- End segment for the index, middle and ring fingers of a prosthetic hand: 60 a year.
- All sizes run from the middle joint's axis y; the fingertip lies toward −x, the nail toward +z.
- Joint: a bush 6 mm outside and 6 long turns on a 3 mm pin, between cheeks 8.0 mm apart. Behind the axis there is room to a radius of 4.55 above z = 3; below that the fork is open back to x = 7.4, and to x = 9.6 from z = −2.5 down. Under the axis its cheeks are cut back to 10.3 mm apart, so that the link pin's lug can fold in. When the finger is straight, the fork's upper wall stands at x = 2 and must not be touched.
- Drive: two links turn on the ends of a 2 mm pin, bonded in this segment at x = −5, z = −5.5. Their inner faces are 10.3 mm apart.
- The segment folds by 100 degrees under the finger.
- A rubber pad covers the gripping side from about x = −33 to the end. Its rib is 3 mm wide and 1.4 high.
- The tip should end about 49 mm from the joint.
- Worst load: 50 N on the pad, 39 mm out, pushing the finger open. The links' pull passes 3.75 mm from the axis.

The link pin sets the strength. The pad's 50 N at 39 mm, over a lever of only 3.75 mm, pulls the pin with 520 N. I make its lug as wide as the links allow, 9.7 mm, so the pin presses the nylon with 520 / (2 × 9.7) = 27 MPa. PA12 stands that with a modest margin, which a test must confirm.

The curved body, tongue and lug are one powder-printed piece, so no joint lies in that load path. The tongue is 7.4 mm wide, leaving 0.3 on each side. Its top has a radius of 5.8, but the heel is cut back to 4.25 to turn inside the fork. The shoulder stops 0.7 mm short of the fork's wall, so the nylon never becomes the end stop. The belly is cut away round the lug for folding.

Bush and pin seats are reamed in one jig, which fixes their distance. A 1.5 mm hole from below lets glue reach the pin. A slot in the pad's bed takes the rib.

CAD program (CadQuery, mm):

```python
"""Tip segment."""

import math
import cadquery as cq

FIRST_L = 37  # knuckle to middle joint
TIP_PIN = (-5, -5.5)  # the links' pin, from the middle joint
LINK_Y = 5.15
TONGUE_Y, TONGUE_R = 3.7, 5.8
RUN = 0.3  # play beside a sintered face that moves
SEAM_DEPTH = 0.6
GROOVE_W = 0.9
LINK_PIN = 2
BUSH_D = 6
GLUE_HOLE = 1.5
PRESS = 0.08  # the bush is this much larger than its reamed hole in nylon; the fork's cheeks shut it in
HEEL_R, HEEL_END = 4.25, -78  # behind its shoulder the tongue is cut back to this radius, as far as this angle
NOTCH_X, NOTCH_GAP = -35, 0.7  # the fork's upper wall, measured from the knuckle, and the gap that the tongue's shoulder leaves to it
TIP_ROWS = [(-3, 6.4, -3, -6.4, 8, 3.2, 3), (-10, 5.8, -9, -7.6, 7.8, 2.7, 2.9), (-22, 3.7, -18, -10, 7.2, 2.3, 3.2), (-31, 1.1, -25.6, -11.8, 6.8, 2.5, 3.1), (-36.6, -1.4, -31, -13.5, 6.5, 3.3, 2.8),
            (-42, -4.8, -36.5, -15.3, 6, 3.6, 2.7), (-45.8, -8.2, -41.6, -15.5, 5.3, 3.4, 2.7), (-47.4, -10.6, -45, -14.5, 4.3, 3, 2.6), (-47.5, -12.1, -46.8, -13.2, 2.6, 2.6, 2.6)]
TIP_CREST = [(-2, 6.2, -2, 1, 3.6, 7, 3), (-6, 6.8, -6, 1, 3.6, 7, 3), (-14, 6.2, -13.5, 1, 3.5, 7, 3), (-22, 5.1, -21, 0, 3.3, 7, 3), (-24.5, 4.6, -23, -0.5, 3.5, 7, 3), (-27.5, 3.3, -25.5, -1.5, 4.3, 7, 3),
             (-31.5, 1.6, -29.5, -3, 4.3, 7, 3), (-33.3, 0.8, -31.3, -3.6, 3.9, 6, 3), (-34, 0.1, -32.3, -3.7, 2.9, 4, 3)]
TIP_NAIL, NAIL_R = [(-34, 0), (-49, -12.4)], 1  # the flat of the nail runs through these; radius of its edge
TIP_PAD = [(-31.5, -18, 0), (-33, -9.4, 1.5), (-35.5, -7.9, 2), (-46, -11.7, 0), (-52, -13.6, 0), (-52, -20, 0)]
TIP_FLUTE = [(-10, 0.9, 0.8), (-22.8, 0, 30), (-34.4, -4.9, 0.6), (-33.7, -6.3, 0.6), (-22.2, -2.4, 30), (-10, -1, 0.8)]  # groove along each side


def across(corners, y0, y1):
    """A side view with corners (x, z, radius), drawn out from y0 to y1."""
    ends = []
    for before, corner, after in zip([corners[-1], *corners], corners, [*corners[1:], corners[0]]):
        p, radius = cq.Vector(*corner[:2]), corner[2] if len(corner) > 2 else 0
        if radius:
            a, b = (cq.Vector(*before[:2]) - p).normalized(), (cq.Vector(*after[:2]) - p).normalized()
            half = math.acos(a.dot(b)) / 2
            ends.append((p + a * (radius / math.tan(half)), p + (a + b).normalized() * (radius * (1 / math.sin(half) - 1)), p + b * (radius / math.tan(half))))
        else:
            ends.append((p,))
    side = cq.Workplane("XZ", origin=(0, y0, 0)).moveTo(ends[-1][-1].x, ends[-1][-1].y)
    for i, (start, *arc) in enumerate(ends):
        if i < len(ends) - 1 or arc:
            side = side.lineTo(start.x, start.y)
        if arc:
            side = side.threePointArc(*arc)
    return side.close().extrude(y0 - y1)


def pin_y(d, at, y0, y1):
    return cq.Workplane("XZ", origin=(0, y0, 0)).moveTo(*at).circle(d / 2).extrude(y0 - y1)


def even(rows, count):
    """Rows at even steps, on curves that pass through the given ones and never overshoot them."""
    steps = [max(abs(v - u) for u, v in zip(a, b)) for a, b in zip(rows, rows[1:])]
    rates = [[(v - u) / h for u, v in zip(a, b)] for a, b, h in zip(rows, rows[1:], steps)]
    slopes = [rates[0], *([2 * p * q / (p + q) if p * q > 0 else 0 for p, q in zip(a, b)] for a, b in zip(rates, rates[1:])), rates[-1]]
    out = []
    for i in range(count):
        s, k = i * sum(steps) / (count - 1), 0
        while k < len(steps) - 1 and s > steps[k]:
            s, k = s - steps[k], k + 1
        t, h = s / steps[k], steps[k]
        out.append([(1 + 2 * t) * (1 - t) ** 2 * a + t * (1 - t) ** 2 * h * p + t * t * (3 - 2 * t) * b + t * t * (t - 1) * h * q for a, b, p, q in zip(rows[k], rows[k + 1], slopes[k], slopes[k + 1])])
    return out


def round_section(row, angle, grow=0.0):
    """The point of a limb's section at that angle from its second point."""
    xa, za, xb, zb, half, full_a, full_b = row
    a, b, c, s = cq.Vector(xa, 0, za), cq.Vector(xb, 0, zb), math.cos(angle), math.sin(angle)
    full = full_b if c > 0 else full_a
    reach = (abs(c) ** full + abs(s) ** full) ** (-1 / full)
    return (a + b) * 0.5 + (b - a).normalized() * (((b - a).Length / 2 + grow) * c * reach) + cq.Vector(0, (half + grow) * s * reach, 0)


def closed_curve(points):
    return cq.Wire.assembleEdges([cq.Edge.makeSpline(points, periodic=True, parameters=list(range(len(points) + 1)))])


def limb(rows, grow=0.0, count=22):
    """A smooth solid through limb rows."""
    sections = [closed_curve([round_section(row, k * math.pi / 12, grow) for k in range(24)]) for row in even(rows, count)]
    return cq.Workplane(obj=cq.Solid.makeLoft(sections))


def beyond(a, b, reach=12):
    """What lies to the right of the line from a to b in the side view."""
    out = (cq.Vector(*b) - cq.Vector(*a)).normalized().cross(cq.Vector(0, 0, 1)) * reach
    return across([a, b, (b[0] + out.x, b[1] + out.y), (a[0] + out.x, a[1] + out.y)], -15, 15)


def polar(radius, degrees):
    return radius * math.cos(math.radians(degrees)), radius * math.sin(math.radians(degrees))


def tip_skin():
    skin = limb(TIP_ROWS, count=26).cut(beyond(*TIP_NAIL))
    return skin.faces("%PLANE").sort(lambda face: face.Center().x)[1].edges().fillet(NAIL_R)


def pad_key(play):
    """A rib of the pad, in a slot of the tip."""
    (xa, za, _), (xb, zb, _) = TIP_PAD[2:4]
    at = lambda t, up: (xa + t * (xb - xa), za + t * (zb - za) + up)
    return across([at(0.12, -1), at(0.12, 1.4 + play), at(0.6, 1.4 + play), at(0.6, -1)], -1.5 - play, 1.5 + play)


groove = [(xa - GROOVE_W * (k > 6), za + 2, xb - GROOVE_W * (k > 6), zb - 1, half + GROOVE_W, 5, 5) for k, (xa, za, xb, zb, half, *_) in enumerate(TIP_CREST)]
flute, shoulder = across(TIP_FLUTE, 5.6, 9), FIRST_L + NOTCH_X - NOTCH_GAP

segment = (
    tip_skin()
    .cut(across(TIP_PAD, -9, 9))
    .cut(pad_key(0.05))
    .cut(limb(groove).cut(limb(TIP_ROWS, -SEAM_DEPTH, 26)))  # groove round the raised panel
    .union(limb(TIP_CREST, count=26))
    .cut(flute)
    .cut(flute.mirror("XZ"))
)

# room for the fork
tongue_root = cq.Workplane("XY").box(10, 2 * TONGUE_Y, 10, centered=(False, True, False)).translate((-9, 0, 0))
segment = (
    segment
    .cut(pin_y(2 * TONGUE_R + 1, (0, 0), -10, 10))
    .cut(across([(0, 9), (-4.6, 9), (-4.6, 3), (0, 3)], -10, 10).cut(tongue_root))
    .cut(across([(0, 1), (-6.2, 1), (-7.4, -2.6, 3), (-11.5, -9), (0, -9)], -10, 10))  # the belly is cut back, to fold
)

# tongue and lug
segment = segment.union(across([(TONGUE_R, TONGUE_R, TONGUE_R), (-8, TONGUE_R + 0.5), (-12, 0), (-10, -5.4), (-6.2, -8.8, 2.2), (TONGUE_R, -4.2, 5.4)], -TONGUE_Y, TONGUE_Y))

# shoulder and heel
heel = across([(shoulder, 9), (shoulder, 0), (0, 0), polar(9, HEEL_END), (9, -9), (9, 9)], -5, 5)
segment = segment.cut(heel.cut(pin_y(2 * HEEL_R, (0, 0), -5, 5)))

result = (
    segment
    .union(pin_y(3.8, TIP_PIN, RUN - LINK_Y, LINK_Y - RUN))
    .cut(pin_y(BUSH_D - PRESS, (0, 0), -5, 5))
    .cut(pin_y(LINK_PIN, TIP_PIN, -6, 6))
    .cut(cq.Workplane("XY", origin=(TIP_PIN[0], 0, -10)).circle(GLUE_HOLE / 2).extrude(TIP_PIN[1] + 10))
)
```
